- Frames a floor robot's roller from below and keeps it in. The owner removes it weekly, without tools.
- Axes (mm): x left, y aft, z up from the floor under the robot's middle.
- Chassis floor: z 9 to 11.5. Openings for holding the part: two of 6 x 8.6 at x 87.2, y -51.5 and -14.5; one at x -90.9 to -84.6, y -52.3 to -32.7, with a finger pocket 12 wide outboard of it and free height to z 30.
- The roller's opening in that floor: x -72 to 70, y -55.5 to -10.5; a slot for the right bearing block runs on to x -83, y -39.5 to -26.5.
- Roller: axis y -33, z 20; sweeps 20.9 radius; 134 long over its end discs.
- Its right bearing block: 12 square, outer end at x -76; nothing else stops it sliding out or dropping.
- Rubber floor lip: foot 130 long, y -9.3 to -3.9, z 7 to 8; its blade folds back level.
- 10 mm sills arrive from the front; stay 5 above the floor.
- 60,000 a year.

A screw used every week would wear out its plastic thread, so the guard hooks in and clips. It is one ABS moulding, 2.5 mm thick, with its underside at z 6.5.

At the left two tongues hook over the chassis floor, and the guard swings up about them. At the right stands a hairpin with 1.35 mm legs. Its barbs catch 0.8 mm of floor, and a thumb in the pocket squeezes it free. Over 14 mm of leg the strain is 1.5 x 1.35 x 0.8 / 14² = 0.8%, which ABS can repeat.

The window is 136 x 37 mm, and clears the bristles by 0.7 mm where they pass the chassis's underside. An upright wall stops the bearing block endwise, and a small rib holds it up.

The front and rear edges are ramps of 21 degrees, so that a sill lifts the robot. A 10 mm sill slides along the chassis floor at z 9, and a sharp-edged one would catch on a front edge that stood 0.6 mm below it. So the front edge is sunk into a rebate in that floor. Its ramp is 6.8 mm long and starts at z 9.1, just inside the rebate, because the hooks let the guard drop 0.05 mm. The chassis's designer is asked for the rebate: 0.6 mm deep, x -86.5 to 90.2, y -58.7 to -54.8, which leaves 1.9 mm of floor. The guard mustn't be made before the floor has it: under a flat floor the ridge would hold the guard 0.6 mm too low, and the hooks, with 0.05 mm to spare, wouldn't catch. The rear edge keeps an upright of 0.6 mm: sills arrive from the front, but a sharp one can catch there if the robot backs over it. The lip lies in a 1.5 mm rebate behind the window.

The model, in build123d:

```python
"""Roller guard. It frames the roller, carries the floor lip, and locks the idle end's block. Front and rear are ramps; the front one starts inside a rebate in the chassis's floor, so that a sill from the front meets no upright.
Two tongues hook over the floor at one end; at the other a thumb squeezes the hairpin clip, and the guard swings out."""

import math
from build123d import *

DRAFT = 0.6
WALL = 2.5
FLOOR_Z = 9
INSIDE_Z = FLOOR_Z + WALL
ROLLER_Y = -33
ROLLER_Z = 20
ROLLER_HALF = 65
GUARD_X, GUARD_Y, GUARD_RAMP = (-86.3, 90), (-58.5, 0), 5
FRONT_RAMP, FRONT_Z, RIDGE_WIDTH, RIDGE_Z = 6.8, FLOOR_Z + 0.1, 3.5, FLOOR_Z + 0.6  # the front edge is a ridge that stands in the chassis's rebate
TONGUE_YS, TONGUE_WIDTH, CLIP_X, CLIP_Y, CLIP_TOP_Z, CLIP_LEG, CLIP_BARB = (-51.5, -14.5), 8, (-90.7, -85), (-52, -33), 27, 1.35, 3
GUARD_Z, LIP_Y, LIP_Z, BLOCK_SIZE, BLOCK_X = 6.5, -9.3, 8, 12, (-76, -67.3)
CUT, KEEP = Mode.SUBTRACT, Mode.INTERSECT
TO_LEFT = Location(Plane.YZ)  # local z along +x, local y up


def polar(r, angle):
    return r * math.cos(math.radians(angle)), r * math.sin(math.radians(angle))


def outline(*corners):
    """A corner's third number is its radius."""
    with BuildSketch() as sketch:
        Polygon(*[corner[:2] for corner in corners], align=None)
        for x, y, radius in (corner for corner in corners if len(corner) > 2):
            fillet(sketch.vertices().sort_by_distance((x, y))[0], radius)
    face = sketch.face()
    return face if face.normal_at().Z > 0 else -face


def hull(*circles):
    """The outline round circles (x, y, r), given anticlockwise."""
    pairs = list(zip(circles, circles[1:] + circles[:1]))
    normals = [math.degrees(math.atan2(b[1] - a[1], b[0] - a[0]) - math.acos((a[2] - b[2]) / math.dist(a[:2], b[:2]))) for a, b in pairs]
    on = lambda c, angle: Vector(c[0], c[1]) + Vector(polar(c[2], angle))
    edges = []
    for k, (a, b) in enumerate(pairs):
        middle = normals[k - 1] + (normals[k] - normals[k - 1]) % 360 / 2
        edges += [Edge.make_three_point_arc(on(a, normals[k - 1]), on(a, middle), on(a, normals[k])), Edge.make_line(on(a, normals[k]), on(b, normals[k]))]
    return Face(Wire(edges))


def rectangle(x0, x1, y0, y1, r=0):
    (x0, x1), (y0, y1) = sorted((x0, x1)), sorted((y0, y1))
    if r:
        return hull((x1 - r, y0 + r, r), (x1 - r, y1 - r, r), (x0 + r, y1 - r, r), (x0 + r, y0 + r, r))
    return outline((x0, y0), (x1, y0), (x1, y1), (x0, y1))


def centred(size, x=0, y=0, grow=0):
    return x - size[0] / 2 - grow, x + size[0] / 2 + grow, y - size[1] / 2 - grow, y + size[1] / 2 + grow


def prism(face, z0, z1, draft=DRAFT):
    """The outline at z0, narrowing toward z1."""
    rise = (0, 0, abs(z1 - z0))
    solid = Solid.extrude_taper(face, rise, draft) if draft else Solid.extrude(face, rise)
    return Pos(0, 0, z0) * (solid if z1 > z0 else solid.mirror(Plane.XY))


def block(x0, x1, y0, y1, z0, z1, r=0, draft=DRAFT):
    return prism(rectangle(x0, x1, y0, y1, r), z0, z1, draft)


def box(x0, x1, y0, y1, z0, z1, r=0):
    return block(x0, x1, y0, y1, z0, z1, r, 0)


def across(face, x0, x1):
    """A side view (y, z) drawn from x0 to x1."""
    return TO_LEFT * prism(face, x0, x1, 0)


def along(face, y0, y1):
    """A front view (x, z) drawn from y0 to y1."""
    return Rot(90, 0, 0) * prism(face, -y1, -y0, 0)


def cut(*solids):
    add(list(solids), mode=CUT)


def guard_clip():
    """The outside of the guard's hairpin."""
    return block(*CLIP_X, *CLIP_Y, FLOOR_Z, CLIP_TOP_Z)


def clip_barb_spans():
    return (CLIP_Y[0] + 0.1, CLIP_Y[0] + CLIP_BARB), (CLIP_Y[1] - CLIP_BARB, CLIP_Y[1] - 0.1)


(x0, x1), (y0, y1), edge, hooked = GUARD_X, GUARD_Y, FLOOR_Z - 0.6, INSIDE_Z + 0.05
window = centred((2 * ROLLER_HALF + 6, 37), 0, ROLLER_Y)
with BuildPart() as part:
    add(across(outline((y0, RIDGE_Z), (y0, FRONT_Z), (y0 + FRONT_RAMP, GUARD_Z), (y1 - GUARD_RAMP, GUARD_Z), (y1, edge), (y1, FLOOR_Z),
                       (y0 + RIDGE_WIDTH, FLOOR_Z), (y0 + RIDGE_WIDTH, RIDGE_Z)), x0, x1))
    add(along(outline((x0, RIDGE_Z), (x0, edge), (x0 + 3, GUARD_Z), (x1 - 3, GUARD_Z), (x1, edge), (x1, RIDGE_Z)), y0, y1), mode=KEEP)
    cut(box(*window, GUARD_Z, FLOOR_Z), across(outline((window[3], GUARD_Z), (window[3] + 4.3, GUARD_Z), (window[3], edge)), *window[:2]))
    cut(box(-ROLLER_HALF - 0.2, ROLLER_HALF + 0.2, LIP_Y - 0.2, y1, GUARD_Z, LIP_Z))
    add([block(BLOCK_X[0] - 2.3, BLOCK_X[0] - 0.1, ROLLER_Y - 6, ROLLER_Y + 6, FLOOR_Z, ROLLER_Z + 4),
         block(BLOCK_X[0] - 1, BLOCK_X[0] + 6, ROLLER_Y - 1, ROLLER_Y + 1, FLOOR_Z, ROLLER_Z - BLOCK_SIZE / 2 - 0.05)])
    tongue = outline((x1 - 1.9, FLOOR_Z), (x1, FLOOR_Z), (x1, hooked), (x1 + 2, hooked), (x1 + 2.8, hooked + 0.5), (x1 + 2.8, hooked + 1.6), (x1 - 1.8, hooked + 1.6))
    add([along(tongue, y - TONGUE_WIDTH / 2, y + TONGUE_WIDTH / 2) for y in TONGUE_YS])
    add(guard_clip().cut(block(CLIP_X[0] + CLIP_LEG, CLIP_X[1] - CLIP_LEG + 0.05, y0, y1, FLOOR_Z, CLIP_TOP_Z - CLIP_LEG)))
    barb = outline((CLIP_X[0] + 0.5, hooked), (CLIP_X[0] - 1, hooked), (CLIP_X[0] - 1, hooked + 0.6), (CLIP_X[0] + 0.5, hooked + 4))
    add([along(barb, *span) for span in clip_barb_spans()])

result = part.part
```
